Design the last pinion shaft of a three-stage spur gear. The same shaft serves two joints of a robot, so 800 are needed a year.

Heights count from the gear case's floor.
- Bearings: tapered roller, 25 bore and 15 wide, from 0 down to -15 and from 72 up to 87.
- Output wheel: module 4, 20°, profile shift -0.3, face from 3 to 43. It has 62 teeth at 154 mm centres in one joint and 52 at 134 in the other.
- Driving wheel: 97 teeth of module 2, bore 50, from 46 to 70, with a keyway for an 8 x 7 x 20 key.
- Torque: 714 N m at peak, in both directions.
- Mean backlash in the last mesh: 0.10 mm.
- Runs in oil. Teeth cannot be ground after hardening.

Both centre distances leave 15 teeth for the pinion. With so few, a shift of +0.3 avoids undercut and matches the wheels' -0.3.

At peak the tooth force is 714 / 0.030 = 23.8 kN. Over 40 mm of face that gives about 420 MPa in the roots, so the shaft is 16MnCr5, hobbed and case-hardened. Unground flanks scatter a little; each tooth is cut 0.05 thin, and pinions are picked to their wheels.

The teeth run from 2 to 46. Beside them the wheel's seat is 50.07 across, just under the 52.4 root circle, so the hob runs out freely over it. The wheel is shrunk on with 0.07 interference, and a keyseat 4 deep backs up the fit.

Necks of 32 mm give both bearings a shoulder. The journals are ground to 25.012; bending there stays below 100 MPa. The shaft is 102 long.

The part in CadQuery (millimetres):

```python
"""Second pinion shaft."""

import math
import cadquery as cq


def polar(radius, angle):
    return (radius * math.cos(math.radians(angle)), radius * math.sin(math.radians(angle)))


class Gear:
    """Spur teeth of 20 degrees, from z0 to z1 of their piece; backlash comes off each tooth's thickness."""

    def __init__(self, module, teeth, z0, z1, shift=0, backlash=0.08):
        self.module = module
        self.teeth = teeth
        self.z0 = z0
        self.z1 = z1
        self.shift = shift
        self.backlash = backlash

    @property
    def pitch(self):
        return self.module * self.teeth / 2

    @property
    def tip(self):
        return self.pitch + self.module * (1 + self.shift)

    @property
    def root(self):
        return self.pitch - self.module * (1.25 - self.shift)


GEAR_SPAN = 72
FINE_PLAY, LAST_PLAY = 0.04, 0.05  # off each tooth
SECOND_WHEEL, SECOND_PINION = Gear(2, 97, 46, 70, 0, FINE_PLAY), Gear(4, 15, 2, 46, 0.3, LAST_PLAY)
SECOND_SEAT, SHRINK = 50, 0.07  # the second wheel is shrunk on hot; the fit alone holds 1,100 N m, against 714 at peak
KEY = (8, 7, 20, 4)  # DIN 6885 A: width, height, length, depth in the shaft
GEAR_BEARING = (25, 47, 15)  # 32005 X
CONE_SEAT = GEAR_BEARING[0] + 0.012
JOURNAL = CONE_SEAT / 2
JOURNAL_LENGTH = GEAR_BEARING[2]
SHRINK_SEAT = (SECOND_SEAT + SHRINK) / 2
SHAFT_FOOT = [(0, -JOURNAL_LENGTH), (JOURNAL - 1, -JOURNAL_LENGTH), (JOURNAL, 1 - JOURNAL_LENGTH), (JOURNAL, 0)]
SHAFT_HEAD = [
    (JOURNAL, GEAR_SPAN),
    (JOURNAL, GEAR_SPAN + JOURNAL_LENGTH - 1),
    (JOURNAL - 1, GEAR_SPAN + JOURNAL_LENGTH),
    (0, GEAR_SPAN + JOURNAL_LENGTH),
]
SECOND_SHAFT = [
    *SHAFT_FOOT,
    (16, 0),
    (16, SECOND_PINION.z0),
    (SHRINK_SEAT, SECOND_PINION.z0),
    (SHRINK_SEAT, SECOND_WHEEL.z1 - 0.5),
    (SHRINK_SEAT - 0.5, SECOND_WHEEL.z1),
    (16, SECOND_WHEEL.z1),
    (16, GEAR_SPAN),
    *SHAFT_HEAD,
]
SECOND_KEY = (SECOND_SEAT / 2, (SECOND_WHEEL.z0 + SECOND_WHEEL.z1) / 2)


def teeth(gear):
    """The toothed body as the hob leaves it, with a gap at +x: involute flanks, and under them the path of the hob's rounded corner."""
    angle, m, pitch, root = math.radians(20), gear.module, gear.pitch, gear.root
    corner = (math.pi * m / 4 - 1.25 * m * math.tan(angle) + gear.backlash / 2) / pitch

    def half_gap(r):
        run, roll = math.sqrt(max(r * r - root * root, 0)), math.acos(min(pitch * math.cos(angle) / r, 1))
        involute = (math.pi * m / 4 - gear.shift * m * math.tan(angle) + gear.backlash / 2) / pitch + math.tan(roll) - roll - math.tan(angle) + angle
        rounding = 0.12 * m * max(1 - math.sqrt((r - root) / (0.75 * m)), 0) ** 2
        trochoid = corner + abs(math.atan(run / root) - run / pitch) - rounding / r
        return math.degrees(trochoid if run < (pitch - root) / math.tan(angle) else involute)

    radii = [root + (gear.tip - root) * f for f in (0, 0.015, 0.06, 0.14, 0.28, 0.5, 0.75, 1)]
    step = 360 / gear.teeth
    outline = cq.Workplane("XY", origin=(0, 0, gear.z0)).moveTo(*polar(root, half_gap(root)))
    for at in (k * step for k in range(gear.teeth)):
        rising = [polar(r, at + half_gap(r)) for r in radii]
        falling = [polar(r, at + step - half_gap(r)) for r in radii[::-1]]
        outline = (
            outline.spline(rising[1:], includeCurrent=True)
            .threePointArc(polar(gear.tip, at + step / 2), falling[0])
            .spline(falling[1:], includeCurrent=True)
            .threePointArc(polar(root, at + step), polar(root, at + step + half_gap(root)))
        )
    return outline.close().extrude(gear.z1 - gear.z0)


key = SECOND_KEY

shaft = cq.Workplane("XZ").polyline(SECOND_SHAFT).close().revolve(360, (0, 0, 0), (0, 1, 0))
shaft = shaft.union(teeth(SECOND_PINION))

keyway = (
    cq.Workplane("YZ", origin=(key[0] - KEY[3], 0, key[1]))
    .slot2D(KEY[2], KEY[0], 90)
    .extrude(KEY[3] + 1)
)

result = shaft.cut(keyway)
```
